A small wiper clears rain from a robot's camera window. This part links the hub on the motor's shaft to the blade's holder and presses the blade on the glass.

Lengths are from the shaft's axis, heights from the glass.

- Hub: flat top at 11 mm height, ending at 21 mm, with M3 threads at 10 and 17 mm.
- Holder: 6 mm wide, from 25 to 83 mm, flat top at 8 mm height, with M3 threads at 50.5 and 57.5 mm.
- The blade needs about 1 N, at 54 mm.
- The motor gives 0.3 N m and sweeps 90° in about a second.
- The force must survive small errors in height, without adjustment.
- Always wet, outdoors.
- 200 a year.

Pressing and linking can be one job if the arm is itself the spring. I use a strip of 301 spring stainless, 0.4 mm thick and 6 mm wide, as wide as the holder. It needs no pivot or coil spring, and does not rust.

As fitted, the strip runs flat over the hub, drops 3 mm between 30 and 42 mm, and lies flat on the holder. The bend at 30 mm is formed 5° further than it sits. Left free, the blade would sit 24 × tan 5° = 2.1 mm lower, and the glass pressing it back takes about 1 N. A height error of 0.2 mm changes this by only a tenth, provided that the blade's lip is soft. The holder is screwed fast, so the error also tilts the blade by 0.2 / 24 = 0.5°, or 0.24 mm at each end, and the lip must give by that much. With a stiff lip the force would change by more than half. Before the batch is made, try it with the hub 0.2 mm too high and too low.

The glass lifts the strip off the hub's end, so the screw at 17 mm holds it. The highest stress is there, where the hole leaves 2.8 mm of width: at most 1 N × 37 mm / 0.075 mm³, about 500 MPa. Hard 301 yields at about twice that. The bends have a 1.6 mm inner radius, four thicknesses, so the hard strip does not crack. Two 3.2 mm holes at each end keep hub and holder in line. Outline and holes are laser cut.

The part in FreeCAD (millimetres):

```python
"""Wiper arm. A leaf spring, as it sits with the blade on the glass. The shaft's axis is z, and the glass lies at z = 8."""

import math
import FreeCAD as App
import Part
from FreeCAD import Vector

FACE_T = 8
WIPER_HUB_T = 10
WIPER_W = 6
BLADE_FROM, BLADE_L, BLADE_H, HOLDER_T = 25, 58, 4, 4
LEAF_T = 0.4
LEAF_RAMP = (30, 42)

LEAF_HIGH = FACE_T + 1 + WIPER_HUB_T
LEAF_LOW = FACE_T + BLADE_H + HOLDER_T
BLADE_MIDDLE = BLADE_FROM + BLADE_L / 2
LEAF_ROOT_SCREWS = [Vector(x, 0, LEAF_HIGH) for x in (10, 17)]
LEAF_TIP_SCREWS = [Vector(x, 0, LEAF_LOW) for x in (BLADE_MIDDLE - 3.5, BLADE_MIDDLE + 3.5)]
LEAF_SCREWS = LEAF_ROOT_SCREWS + LEAF_TIP_SCREWS

inner = 4 * LEAF_T
outer = inner + LEAF_T
slope = math.atan2(LEAF_HIGH - LEAF_LOW, LEAF_RAMP[1] - LEAF_RAMP[0])
side = -WIPER_W / 2

# The upper bend curves about a centre below the leaf, the lower bend about one above it
upper = Vector(LEAF_RAMP[0] - inner * math.tan(slope / 2), side, LEAF_HIGH - inner)
lower = Vector(LEAF_RAMP[1] + outer * math.tan(slope / 2), side, LEAF_LOW + outer)


def bend(centre, radius):
    """Start, middle and end of a bend, from level to the slope of the ramp; a negative radius lies below the centre."""
    return [centre + Vector(math.sin(a), 0, math.cos(a)) * radius for a in (0, slope / 2, slope)]


upper_under, upper_top = bend(upper, inner), bend(upper, outer)
lower_under, lower_top = bend(lower, -outer), bend(lower, -inner)

root = Vector(6, side, LEAF_HIGH)
tip = Vector(BLADE_MIDDLE + 7.5, side, LEAF_LOW)
root_top = root + Vector(0, 0, LEAF_T)
tip_top = tip + Vector(0, 0, LEAF_T)

profile = Part.Wire([
    Part.LineSegment(root, upper_under[0]).toShape(),
    Part.Arc(*upper_under).toShape(),
    Part.LineSegment(upper_under[2], lower_under[2]).toShape(),
    Part.Arc(*reversed(lower_under)).toShape(),
    Part.LineSegment(lower_under[0], tip).toShape(),
    Part.LineSegment(tip, tip_top).toShape(),
    Part.LineSegment(tip_top, lower_top[0]).toShape(),
    Part.Arc(*lower_top).toShape(),
    Part.LineSegment(lower_top[2], upper_top[2]).toShape(),
    Part.Arc(*reversed(upper_top)).toShape(),
    Part.LineSegment(upper_top[0], root_top).toShape(),
    Part.LineSegment(root_top, root).toShape(),
])
arm = Part.Face(profile).extrude(Vector(0, WIPER_W, 0))

for place in LEAF_SCREWS:
    arm = arm.cut(Part.makeCylinder(3.2 / 2, LEAF_T + 1, place - Vector(0, 0, 0.5)))

result = arm
Part.show(result)
```
